Inside the ground radar, a row of sending antennas lies beside a row of receiving ones, under one aluminium shield. The receivers must not hear the senders directly, so we need a screen between the rows.

The datum is the middle of the underside of the shield's roof, with depths measured down. The shield's end walls are 1,356 mm apart inside and reach down to 118 mm. Each has two 4.5 mm holes, 14 mm to one side of the centre plane, at depths of 22 and 97. The radar's electronics box hangs from the roof in the middle: 220 mm long, 120 wide, 45 deep. The antenna boards lie at a depth of 127. Foam on them leaves an 18 mm slot along the centre, 1,304 mm long.

It goes in after the electronics, and is screwed from outside the shield. No load but road shake. 30 a year.

A screen has to conduct and be continuous, so it is one sheet of bare 2 mm aluminium, left uncoated so that its ends touch the shield metal to metal. It is laser-cut and folded.

The sheet stands on the centre plane, between end walls 1,356 mm apart. Filling that length would leave no play for the folding: a sheet 1 mm too long would jam, or bow sideways into the foam. So it measures 1,355 mm over the folds, and the screws draw the walls in to it. It starts 2 mm under the roof and ends level with the shield's rim, about 9 mm above the antenna boards. At 2 mm thick it passes easily through the 18 mm slot in the foam.

A notch in the upper edge, 224 mm wide and 45 deep, goes round the electronics with 2 mm to spare. A strip 71 mm high still screens the rows below it.

Each end is folded over by 24 mm, beyond the foam's end, to lie against the wall. Two 5.4 mm holes in each fold take pressed-in M4 nuts, so the screws can go in from outside.

Alone, the sheet is too limp for road shake. It is held only at its ends, and 1 g sideways would bend its middle by 10 mm even if they were clamped, while the slot leaves 8 mm to the foam on each side. So an aluminium angle of 20 x 20 x 2 mm, 1,340 mm long, is riveted along the face away from the folds. It keeps the bend under 1 mm, even if the ends give like hinges. At a depth of 65 to 85 mm it lies between the electronics and the foam. Fourteen 4 mm aluminium blind rivets hold it, 100 mm apart, set from the side of the folds, where the angle's free leg isn't in the tool's way. The model below shows sheet and angle as one body, and leaves the rivets out of their holes.

CAD program (CadQuery, mm):

```python
"""Radar septum. It screens the row of senders from the row of receivers, and is notched for the radar unit. The angle riveted along it is drawn as one with the sheet.
z is the height over the road: the datum, the underside of the shield's roof, lies at z = 167, and depths run down from there."""

import math
import cadquery as cq

SKIN = 2
RADAR_TOP = 172
RADAR_WALL = 3
CLINCH_HOLE = {4: 5.4, 5: 6.4, 6: 8.7}


def mirrored(half):
    """The corners of an outline that is symmetric about x = 0."""
    return [*half, *[(-c[0], *c[1:]) for c in reversed(half)]]


SHIELD_X = 680
SHIELD_TOP = RADAR_TOP - RADAR_WALL
SHIELD_H = 120
SEPTUM_FLANGE = 24
SEPTUM_PLAY = 0.5  # at each end, for the folding; the screws draw the shield's walls in
ANGLE, ANGLE_T, ANGLE_L, ANGLE_TOP = 20, 2, 1340, 102  # stiffens the sheet against road shake
RIVET_HOLE = 4.1
RADAR_UNIT = (220, 120, 45)

x, y, low, top, notch = SHIELD_X - SKIN - SEPTUM_PLAY, -SKIN / 2, SHIELD_TOP - SHIELD_H, SHIELD_TOP - 2 * SKIN, RADAR_UNIT[0] / 2 + 2
outer = 2 * SKIN  # outside radius of the bends
bend_x, bend_y = x - outer, y + outer  # axis of the bend at +x
half = [(bend_x, low), (bend_x, top), (notch, top), (notch, top - RADAR_UNIT[2])]

sheet = cq.Workplane("XZ", origin=(0, SKIN / 2, 0)).polyline(mirrored(half)).close().extrude(SKIN)

relief = SKIN / 2  # corner reliefs
c = math.cos(math.radians(45))
bend = (
    cq.Workplane("XY", origin=(bend_x, bend_y, low + relief))
    .moveTo(0, -outer)
    .threePointArc((outer * c, -outer * c), (outer, 0))
    .lineTo(SKIN, 0)
    .threePointArc((SKIN * c, -SKIN * c), (0, -SKIN))
    .close()
    .extrude(top - low - 2 * relief)
)
flange = (
    cq.Workplane("XY", origin=(x - SKIN, bend_y, low))
    .rect(SKIN, SEPTUM_FLANGE - outer, centered=False)
    .extrude(top - low)
)
fold = bend.union(flange)

# the angle's two legs, on the face away from the folds
angle = (
    cq.Workplane("YZ", origin=(-ANGLE_L / 2, y, ANGLE_TOP))
    .polyline([(0, 0), (-ANGLE, 0), (-ANGLE, -ANGLE_T), (-ANGLE_T, -ANGLE_T), (-ANGLE_T, -ANGLE), (0, -ANGLE)])
    .close()
    .extrude(ANGLE_L)
)

angle_rivets = (
    cq.Workplane("XZ", origin=(0, SKIN / 2, ANGLE_TOP - 11))
    .rarray(100, 1, 14, 1)
    .circle(RIVET_HOLE / 2)
    .extrude(SKIN + ANGLE_T)
)
septum_screws = (
    cq.Workplane("YZ")
    .pushPoints([(14, z) for z in (70, 145)])
    .circle(CLINCH_HOLE[4] / 2)
    .extrude(SHIELD_X, both=True)
)

septum = (
    sheet.union(fold)
    .union(fold.mirror("YZ"))
    .union(angle)
    .cut(angle_rivets)
    .cut(septum_screws)
)

result = septum
```
